The radio aerial of a combat robot needs a foot. It is a PVC-sheathed whip 4 mm across and 70 mm long with a plain end, its lead plugs in at the back 15 mm above that end, and it must stand upright and come out without disturbing anything else when it is broken.

The foot goes on a level steel strip, 20 mm wide and 4 mm thick, above the front caster. The datum is the caster's upright swivel axis. The strip has two 4.5 mm holes on its centre line, 28 and 48 mm from the axis, for M4 x 12 screws from below. A round housing of 20 mm radius stands on that axis. The strip bends down beyond 60 mm. The front edge of the strip can be reached with a hex key.

The load is only the whip's own shaking. One a year.

A block of 6061-T6, sawn to 30 x 18 x 15 mm and drilled, does this without any special tooling. Centred between the two screws, it ends 3 mm short of the swivel housing and stays within the strip's width.

The whip stands in a 4.1 mm hole, 11 mm deep, in the middle of the top. An M4 set screw from the front, 8 mm up, meets it partway down the socket. It has a flat point and is only nipped up, because the sheath is what keeps the aerial off the metal. A little medium thread locker on its thread keeps it from shaking loose, and still lets a hex key turn it. The lead joins the whip 4 mm above the block. To change the whip, only that screw is loosened and the whip's lead unplugged.

Two blind M4 holes, 11 mm deep, come up from below at 20 mm pitch. The screws reach 8 mm in. These holes pass about 6 mm to either side of the whip's socket, so all four fit in a block only 15 mm high.

CAD program (CadQuery, mm):

```python
"""Aerial block. The origin is the middle of its underside, on the strip's top and 38 mm from the swivel axis; x runs along the strip, and -y is the front."""

import cadquery as cq

PITCH = {3: 0.5, 4: 0.7, 5: 0.8, 6: 1, 8: 1.25}
DRILL_POINT = 0.6
SWIVEL_BORE = 11
AERIAL_BLOCK = (30, 18, 15)
AERIAL_SCREWS, AERIAL_BORE, AERIAL_SOCKET, AERIAL_SET_Z, AERIAL_SET_BORE = 20, 4.1, 11, 8, 10.5
ON = (True, True, False)
UP = (0, 0, 1)
DOWN = (0, 0, -1)
FRONT = (0, -1, 0)


def at(point, way=UP):
    """A place whose z points that way."""
    return cq.Location(cq.Plane(origin=point, normal=way))


def pair(pitch):
    return (-pitch / 2, pitch / 2)


def turned(points):
    """A turned piece, from the corners of half its section as (radius, z)."""
    return cq.Workplane("XZ").polyline(points).close().revolve(360, (0, 0, 0), (0, 1, 0))


def blind_hole(d, depth):
    """A tapped hole down from z = 0, which ends in the tap drill's point."""
    core = (d - PITCH[d]) / 2
    return turned([(0, 0), (d / 2, 0), (d / 2, 1.5 * PITCH[d] - depth), (core, 1.5 * PITCH[d] - depth), (core, -depth),
                   (0, -depth - core * DRILL_POINT)])


hole, set_hole, r, top = blind_hole(4, SWIVEL_BORE), blind_hole(4, AERIAL_SET_BORE), AERIAL_BORE / 2, AERIAL_BLOCK[2]
block = (
    cq.Workplane("XY")
    .box(*AERIAL_BLOCK, centered=ON)
    .cut(turned([(0, top), (r, top), (r, top - AERIAL_SOCKET), (0, top - AERIAL_SOCKET - r * DRILL_POINT)]))
    .cut(set_hole.val().moved(at((0, -AERIAL_BLOCK[1] / 2, AERIAL_SET_Z), FRONT)))
)
for x in pair(AERIAL_SCREWS):
    block = block.cut(hole.val().moved(at((x, 0, 0), DOWN)))

result = block
```
